- Core of a rail wheel that carries and steers a pallet shuttle. Normally 2.3 kN, up to about 5 kN at rail breaks.
- Datum: the wheel's outer face, measured inward.
- Tread: TPU, 102 mm across, moulded on. It must not creep or peel.
- Rail: 50 mm wide, inner edge at 49 mm; 2 mm of side play. Crossing rails lie 9 mm lower.
- Axle: 25 mm, ending at 9.5 mm, with an 8 x 7 x 18 key and a shoulder ring at 30 mm. A 36 x 6 mm end washer holds the wheel.
- The fixed bearing housing has a 62 mm nose reaching out to 32 mm, and a 96 mm flange with its face at 56 mm.
- A 2 mm cover disc, 85.6 mm across, closes the outside flush, on four M2.5 screws (78 mm circle).
- Yearly quantity: 1,200.

The rail load should lie close to the bearings, so the hub is a deep cup over the housing's nose. Its 66 mm bore leaves 2 mm all round.

The guide flange starts 51 mm in, which gives the 2 mm of play. At 114 mm across it reaches 6 mm below the tread and passes 3 mm over a crossing rail. Its back overlaps the housing's flange by 1 mm, so a 98 mm recess, 2 mm deep, keeps them apart.

A 21 mm long boss takes the key. Outside it, one recess hides the end washer and a shallower one takes the cover disc.

I turn the hub from C45, flange included, and broach its keyway. Three grooves, 6 mm wide and 1.5 deep, lock the TPU against sliding sideways; knurling and primer hold it against creep. Zinc protects the rest, with the rim masked for the bond.

CAD program (CadQuery, mm):

```python
"""Flanged hub. Z is the axis and points outward; the wheel's outer face, the brief's datum, lies at Z = 48."""

from math import radians, tan
import cadquery as cq

LEAD = 0.5                                  # lead-in on shaft ends, bores and seats
PITCH = {2.5: 0.45, 3: 0.5, 4: 0.7, 5: 0.8, 6: 1, 8: 1.25, 10: 1.5}
TAP_DRILL = {2.5: 2.05, 3: 2.5, 4: 3.3, 5: 4.2, 6: 5, 8: 6.8, 10: 8.5}
KEYS = {20: (6, 6, 3.5), 22: (6, 6, 3.5), 25: (8, 7, 4), 30: (8, 7, 4)}   # DIN 6885 by shaft: wide, high, sunk
LANE_TRACK = 930
RAIL_WIDE = 50
SIDE_Y = 413
WHEEL_D, WHEEL_WIDE, HUB_D = 102, 48, 93
FLANGE_D, FLANGE_T, FLANGE_PLAY = 114, 6, 2   # the outer wheels are flanged, and guide it on the lane rails
GROOVE, GROOVE_PITCH = (6, 1.5), 14         # three grooves in each rim key the tread
AXLE_D = 25
DISC_D, DISC_T, DISC_CIRCLE = 85.6, 2, 78
HOUSING_D = 62
HOUSING_LONG = 44
HOUSING_FLANGE = (96, 5)
HUB_CUP = 18
HUB_BOSS = 21
HUB_SHIM = 2


def tapped(size, depth):
    """A tapped blind hole, going down from the origin."""
    r, core = size / 2, TAP_DRILL[size] / 2
    pilot = round(depth + 2.5 * PITCH[size], 1)
    section = [(0, 0), (r, 0), (r, -depth), (core, -depth), (core, -pilot), (0, -pilot - core / tan(radians(59)))]
    return cq.Workplane("XZ").polyline(section).close().revolve(360, (0, 0), (0, 1))


def stepped(*steps, inside=False, start=0, lead=LEAD):
    """A turned contour as (diameter, z) from steps (diameter, length), with a lead-in on each outer corner."""
    way, z, points = -1 if inside else 1, start, []
    for k, (d, length) in enumerate(steps):
        before, after = (j not in range(len(steps)) or way * (d - steps[j][0]) > 4 * lead for j in (k - 1, k + 1))
        points += [(d - 2 * way * lead, z), (d, z + lead)] if before else [(d, z)]
        z += length
        points += [(d, z - lead), (d - 2 * way * lead, z)] if after else [(d, z)]
    return points


def revolved(outer, inner):
    """A turned body about Z."""
    points = [(d / 2, z) for d, z in [*outer, *reversed(inner)]]
    return cq.Workplane("XZ").polyline(points).close().revolve(360, (0, 0), (0, 1))


def keyway_top(d):
    return d / 2 + KEYS[d][1] - KEYS[d][2] + 0.3


def keyway(d, long):
    """The broached keyway of a hub, on its +X side."""
    return cq.Workplane("XY").box(keyway_top(d), KEYS[d][0], 3 * long, centered=(False, True, True))


def hub_bore(start, *relief):
    recess, cup = WHEEL_WIDE - HUB_CUP - HUB_BOSS - DISC_T, HUB_CUP - start - sum(deep for _, deep in relief)
    return stepped(*relief, (HOUSING_D + 4, cup), (AXLE_D, HUB_BOSS), (40, recess), (DISC_D + 0.6, DISC_T), inside=True, start=start)


FLANGE_ROOT = (LANE_TRACK - RAIL_WIDE) / 2 - FLANGE_PLAY - (SIDE_Y + HOUSING_LONG + HUB_SHIM - HUB_CUP)
FLANGE_BACK = FLANGE_ROOT - FLANGE_T
FLANGED_HUB = ([(FLANGE_D - 2, FLANGE_BACK), (FLANGE_D, FLANGE_BACK + 1), (FLANGE_D, FLANGE_ROOT - 2), (WHEEL_D + 2, FLANGE_ROOT), (HUB_D, FLANGE_ROOT), (HUB_D, WHEEL_WIDE)],
               hub_bore(FLANGE_BACK, (HOUSING_FLANGE[0] + 2, 2)))


def rim_groove(low):
    return cq.Workplane("XY", origin=(0, 0, low)).circle(HUB_D / 2 + 1).circle(HUB_D / 2 - GROOVE[1]).extrude(GROOVE[0])


def make_flanged_hub():
    hub = revolved(*FLANGED_HUB)
    for k in (-1, 0, 1):
        hub = hub.cut(rim_groove(WHEEL_WIDE / 2 + k * GROOVE_PITCH - GROOVE[0] / 2))
    hub = hub.cut(keyway(AXLE_D, WHEEL_WIDE))

    hole = tapped(2.5, 7).val()
    holes = (
        cq.Workplane("XY", origin=(0, 0, WHEEL_WIDE - DISC_T))
        .polarArray(DISC_CIRCLE / 2, 0, 360, 4)
        .eachpoint(lambda loc: hole.moved(loc))
    )
    return hub.cut(holes)


result = make_flanged_hub()
```
